A gas line tester is pumped up through a tyre-type valve. This part holds the bought valve core and carries the pump chuck.

- It screws into a steel body: 1/8-27 NPT taper pipe thread, 10.15 mm major diameter at its mouth, 8.5 mm deep, sealed with sealant.
- The outer end, the datum, takes a pump chuck and a dust cap: 0.305 in-32 thread, 7.75 mm.
- The core screws in from that end with a 0.210 in-36 thread, down to 7.5 mm deep. It seals on a 17° cone that narrows from 4.6 to 3.8 mm and starts 10 mm deep.
- The core's 2.9 mm sealing cup reaches 16.5 mm deep when shut and 18.5 mm when open. Air must pass round it, and the cup must stay protected.
- Loads: 30 psi, and 150 N sideways at the mouth.
- It is tightened with a spanner. Damp sites.
- Yearly need: 50,000.

Every feature lies on one axis, so this is a bar-turning job from both ends. Brass C360 cuts cleanly in fine threads, and nickel protects it. An 11.11 mm hexagon gives the spanner its grip.

The core sets the inside: a thread 8.6 mm deep, then the cone, then a 3.8 mm throat that leaves 0.45 mm all round the open cup. At 19.3 mm long, the housing covers the cup by 0.8 mm when the valve is open.

The tail has a taper pipe thread, which wedges in the port's own 1:16 taper. Both outside threads end in 1.5 mm grooves, where the tool runs out. The groove behind the nose thread is the weakest place, 6.7 mm outside and 5.33 mm inside. There 150 N x 7.9 mm / 17.7 mm³ gives 67 MPa, well under half-hard brass's yield of about 170 MPa.

The model, in CadQuery:

```python
"""Valve housing, from the back of its hexagon at z = 0. The outer end, the brief's datum, is at z = MOUTH, and depths run down from there."""

from math import cos, radians, tan
import cadquery as cq

TAPER = 16
VALVE_D = 10.15
VALVE_OD, VALVE_BY_HAND = 10.23, 4.1
NOSE_D = 7.75
CORE_D = 5.33
CORE_DRILL = 4.6
CHAMFER_ANGLE = 30
VALVE_AF, VALVE_CORNERS, VALVE_HEX_L, VALVE_FACE_D = 11.11, 12.5, 4.4, VALVE_OD  # 7/16 in hexagon
VALVE_TAIL, NOSE_L, RELIEF_W, VALVE_RELIEF_D, NOSE_RELIEF_D, LEAD_IN = 7, 7.9, 1.5, 8.7, 6.7, 0.6
CORE_THREAD, SEAT_AT, SEAT_L, THROAT_D = 8.6, 10, 2.7, 3.8  # chamber for a short 5V1 core, with a 17 degree cone seat
MOUTH = VALVE_HEX_L + NOSE_L


def turned(*profile):
    """A round piece from the (radius, z) corners of its half section."""
    return cq.Workplane("XZ").polyline(profile).close().revolve(360, (0, 0, 0), (0, 1, 0))


def chamfer_drop(face_d, d):
    return (d - face_d) / 2 * tan(radians(CHAMFER_ANGLE))


def hexagon(flats, over, face_d, z0, z1):
    """A length of hexagon bar, turned to a diameter over its corners and chamfered at both ends."""
    drop = chamfer_drop(face_d, over)
    return (
        cq.Workplane("XY", origin=(0, 0, z0))
        .polygon(6, flats / cos(radians(30)))
        .extrude(z1 - z0)
        .intersect(turned((0, z0), (face_d / 2, z0), (over / 2, z0 + drop), (over / 2, z1 - drop), (face_d / 2, z1), (0, z1)))
    )


def spigot(d, od, by_hand, lead_in):
    """The (diameter, distance from the tip) corners of a male pipe thread, up to where its crests reach the full diameter."""
    tip = d - by_hand / TAPER
    return [(tip - 2 * lead_in, 0), (tip + lead_in / TAPER, lead_in), (od, (od - tip) * TAPER)]


tail = turned((0, -VALVE_TAIL), *[(d / 2, z - VALVE_TAIL) for d, z in spigot(VALVE_D, VALVE_OD, VALVE_BY_HAND, LEAD_IN)], (VALVE_OD / 2, -RELIEF_W),
              (VALVE_RELIEF_D / 2, -RELIEF_W), (VALVE_RELIEF_D / 2, 0), (0, 0))
nose = turned((0, VALVE_HEX_L), (NOSE_RELIEF_D / 2, VALVE_HEX_L), (NOSE_RELIEF_D / 2, VALVE_HEX_L + RELIEF_W), (NOSE_D / 2, VALVE_HEX_L + RELIEF_W),
              (NOSE_D / 2, MOUTH - LEAD_IN), (NOSE_D / 2 - LEAD_IN, MOUTH), (0, MOUTH))
bore = turned((0, -VALVE_TAIL), (THROAT_D / 2, -VALVE_TAIL), (THROAT_D / 2, MOUTH - SEAT_AT - SEAT_L), (CORE_DRILL / 2, MOUTH - SEAT_AT),
              (CORE_DRILL / 2, MOUTH - CORE_THREAD), (CORE_D / 2, MOUTH - CORE_THREAD), (CORE_D / 2, MOUTH), (0, MOUTH))

housing = (
    hexagon(VALVE_AF, VALVE_CORNERS, VALVE_FACE_D, 0, VALVE_HEX_L)
    .union(tail)
    .union(nose)
    .cut(bore)
)

result = housing
```
